A stepper motor's 18-tooth pinion, module 0.5, has to turn an intermediate shaft 2.5 times slower in each joint of a desktop robot, and this wheel takes the torque, up to 1 N·m at the shaft. It sits on a ground 6.03 mm seat between the end of the shaft's own pinion and a bearing boss 5 mm further on, and it also carries a 1.6 mm thick split gear with an 8.4 mm bore, which turns slightly beside it to take up play. Two coil springs, 2.2 mm thick and 6.2 mm long, act between the two gears at 7.2 mm radius, on opposite sides; the joints reverse constantly, in grease, and 9,000 wheels are needed a year.

A ratio of 2.5 from 18 teeth asks for 45, which makes the wheel 23.5 mm across.

At 1 N·m the teeth carry 1 / 0.01125 = 89 N. On a 3 mm face that is about 150 MPa at the root, with constant reversals, so the wheel is hobbed from quenched and tempered 42CrMo4, and its teeth are then hardened. Bore and hub are ground afterwards, because hardening distorts them.

- **Fit:** the 6 mm bore is pressed onto the seat with 0.03 mm of interference. At some 250 MPa over 4.7 mm of length it holds about 6 N·m, so no key weakens the small hub.
- **Hub:** 8.3 mm across and 1.7 mm long. The split gear turns on it with 0.1 mm of play both ways, and the shaft's pinion shuts it in.
- **Springs:** two beds, 1.15 mm deep, hold half of each spring and stay clear of the hub.
- **Setting hole:** 1.5 mm, for a pin that lines both gears up during assembly.

CAD program (CadQuery, mm):

```python
"""First wheel. Its axis is z; the shaft's own pinion ends at z = 35, and the bearing boss begins at z = 40."""

from math import acos, cos, degrees, pi, radians, sin, tan
import cadquery as cq

LEAD = 0.3  # lead-in chamfer of bores and shaft ends
MODULE_1 = 0.5
TEETH_1 = (18, 45)
BACKLASH = 0.04
PINION_Z = (27.7, 35)
FIRST_Z = (36.7, 39.7)
FIRST_HUB = 8.4
HUB_PLAY = 0.1
SPRING_R, SETTING_R = 7.2, 8.3  # the springs' circle, the setting hole
SPRING_BED, BED_CUTTER, SETTING_D = (6.5, 2.4, 1.15), 1.5, 1.5
GEAR_SPRING_D = 2.2
FIRST_BORE = 6


def polar(r, angle):
    return r * cos(radians(angle)), r * sin(radians(angle))


def gear(module, teeth, z0, z1):
    """Involute teeth of 20 degrees, one of them on the x axis."""
    pitch = module * teeth / 2
    base, root, tip = pitch * cos(radians(20)), pitch - 1.25 * module, pitch + module
    middle_r = (root + tip) / 2

    def involute(a):
        return tan(a) - a

    def half(r):
        return degrees((pi * module / 2 - BACKLASH) / (2 * pitch) + involute(radians(20)) - involute(acos(base / r)))

    wheel = cq.Workplane("XY", origin=(0, 0, z0)).moveTo(*polar(root, -half(root)))
    for k in range(teeth):
        middle = 360 * k / teeth
        wheel = (
            wheel.threePointArc(polar(middle_r, middle - half(middle_r)), polar(tip, middle - half(tip)))
            .threePointArc(polar(tip, middle), polar(tip, middle + half(tip)))
            .threePointArc(polar(middle_r, middle + half(middle_r)), polar(root, middle + half(root)))
            .threePointArc(polar(root, middle + 180 / teeth), polar(root, middle + 360 / teeth - half(root)))
        )
    return wheel.close().extrude(z1 - z0)


def through_bore(d, z0, z1):
    r = d / 2
    return (
        cq.Workplane("XZ")
        .polyline([(0, z0), (r + LEAD, z0), (r, z0 + LEAD), (r, z1 - LEAD), (r + LEAD, z1), (0, z1)])
        .close()
        .revolve(360, (0, 0), (0, 1))
    )


def spring_beds():
    along = (SPRING_BED[0] - BED_CUTTER) / 2
    face = cq.Workplane("XY", origin=(0, 0, FIRST_Z[0]))
    middles = (
        face.pushPoints([(0, SPRING_R), (0, -SPRING_R)])
        .rect(2 * along, SPRING_BED[1])
        .extrude(SPRING_BED[2])
    )
    ends = (
        face.rarray(2 * along, 2 * SPRING_R, 2, 2)
        .slot2D(GEAR_SPRING_D + BED_CUTTER, BED_CUTTER, 90)
        .extrude(SPRING_BED[2])
    )
    return middles.union(ends)


hub = (
    cq.Workplane("XY", origin=(0, 0, PINION_Z[1]))
    .circle((FIRST_HUB - HUB_PLAY) / 2)
    .extrude(FIRST_Z[0] - PINION_Z[1])
    .faces("<Z")
    .edges()
    .chamfer(LEAD)
)
setting_hole = (
    cq.Workplane("XY", origin=(SETTING_R, 0, FIRST_Z[0]))
    .circle(SETTING_D / 2)
    .extrude(FIRST_Z[1] - FIRST_Z[0])
)

result = (
    gear(MODULE_1, TEETH_1[1], *FIRST_Z)
    .union(hub)
    .cut(through_bore(FIRST_BORE, PINION_Z[1], FIRST_Z[1]))
    .cut(spring_beds())
    .cut(setting_hole)
)
```
